The tip of a toy dinosaur's tail swings after the section in front of it. A link inside joins the two.

Origin: the pivot axis, at mid-height on the tail's middle plane. x runs to the tip, y along the pivot.
- Front section: two 3.9 mm bearings on the axis, from 8.85 to 10.4 mm above and below the origin.
- Its stop ribs stand 3.05 mm to each side of the middle plane, from x = −10 to −7.8. The swing must end there at 12 degrees.
- Tip: two 4.2 mm bosses cross the middle plane at (14, 12.5) and (17.4, −6.2), and carry it. The tip's halves grip it there, 1.2 mm to each side of that plane.
- A coil spring centres the tip. It is 5 mm across, of 0.6 mm wire, starts at x = −9.5 in the front section and is 19 mm long when fitted. Its seat there crosses the middle plane, is 7.8 mm wide along the pivot and reaches to x = −7.9.
- A push of 5 N sideways at the tip, 74 mm from the pivot and 48 mm above the origin, must do no damage.
- 100,000 toys a year, one link in each.

Pins that turn in plastic bearings and a plate that takes knocks both suit acetal, injection moulded in one piece. The mould parts through the middle of plate and pins, so no slide is needed.

The plate is 2.4 mm thick. Two 3.6 mm pins run in the 3.9 mm bearings. Ahead of them, two tongues reach to x = −9 and meet the stop ribs at 12 degrees.

Between the tongues a window lets the spring lie straight across the pivot, where any swing bends and shortens it. At the window's end, x = 9.5, a 5.6 mm disc takes the spring's push and a 3.3 mm nose keeps it centred.

Just behind the pivot the window leaves two strips of 5.2 mm. A 5 N push gives 5 × 72 = 360 N mm there, and 360/10 = 36 MPa. The push also twists the link by 5 × 48 = 240 N mm, which the bearings, 19.2 mm apart, take as 12.5 N each. At the window's end one strip then carries up to 5 × 64.5/2 + 12.5 × 9.5 = 280 N mm, and 280/5 = 56 MPa, against a yield near 65 MPa. It holds, but with little to spare. Two 4.4 mm eyes fit over the tip's bosses.

The model, in build123d:

```python
"""Tail end link."""

from typing import NamedTuple
from build123d import *

class Screw(NamedTuple):
    d: float
    length: float
    head: float
    head_height: float
    pilot: float
    boss: float


SMALL = Screw(2.2, 6.5, 4.2, 1.83, 1.75, 4.2)
LINK_HALF, LINK_PIN_D = 1.2, 3.6
END_SPAN = 8.5
END_TONGUE = 9
END_HOLES = [(14, 12.5), (17.4, -6.2)]
TAIL_SPRING, TAIL_SPRING_X = (0.6, 5, 19, 20.4), -9.5  # it spans the pivot of the tip, so that a swing bends and shortens it


def rod(a, b, d):
    a, b = Vector(a), Vector(b)
    return Solid.make_cylinder(d / 2, (b - a).length, Plane(a, z_dir=b - a))


def tail_link(outline, holes, span):
    """A flat link that one section of the tail holds by its bosses; its two pins turn in the section before it."""
    with BuildPart() as link:
        with BuildSketch():
            Polygon(*outline, align=None)
            with Locations(*holes):
                Circle(SMALL.boss / 2 + 1.8)
                Circle(SMALL.boss / 2 + 0.1, mode=Mode.SUBTRACT)
        extrude(amount=LINK_HALF, both=True)
        add([rod((0, way * (span - 2), 0), (0, way * (span + 3), 0), LINK_PIN_D) for way in (1, -1)])
    return link.part


wire, outside, fitted, _ = TAIL_SPRING
seat, ((x0, y0), (x1, y1)) = TAIL_SPRING_X + fitted, END_HOLES
window = [(-END_TONGUE, 4.5), (-4, 4.5), (-2, 3.3), (seat, 3.3)]
outline = [(-END_TONGUE, -END_SPAN), (x1 - 2, -END_SPAN), (x1 + 2, y1 + 2), (x0 + 2, y0 - 2), (x0 - 2, y0 + 1), (5.5, END_SPAN), (-END_TONGUE, END_SPAN), *window, *[(x, -y) for x, y in window[::-1]]]
plate = tail_link(outline, END_HOLES, END_SPAN)
with BuildPart() as link:
    add(plate)
    add([rod((seat + 1.4, 0, 0), (seat, 0, 0), outside + 0.6), rod((seat, 0, 0), (seat - 3, 0, 0), outside - 2 * wire - 0.5)])  # seat of the spring

result = link.part
```
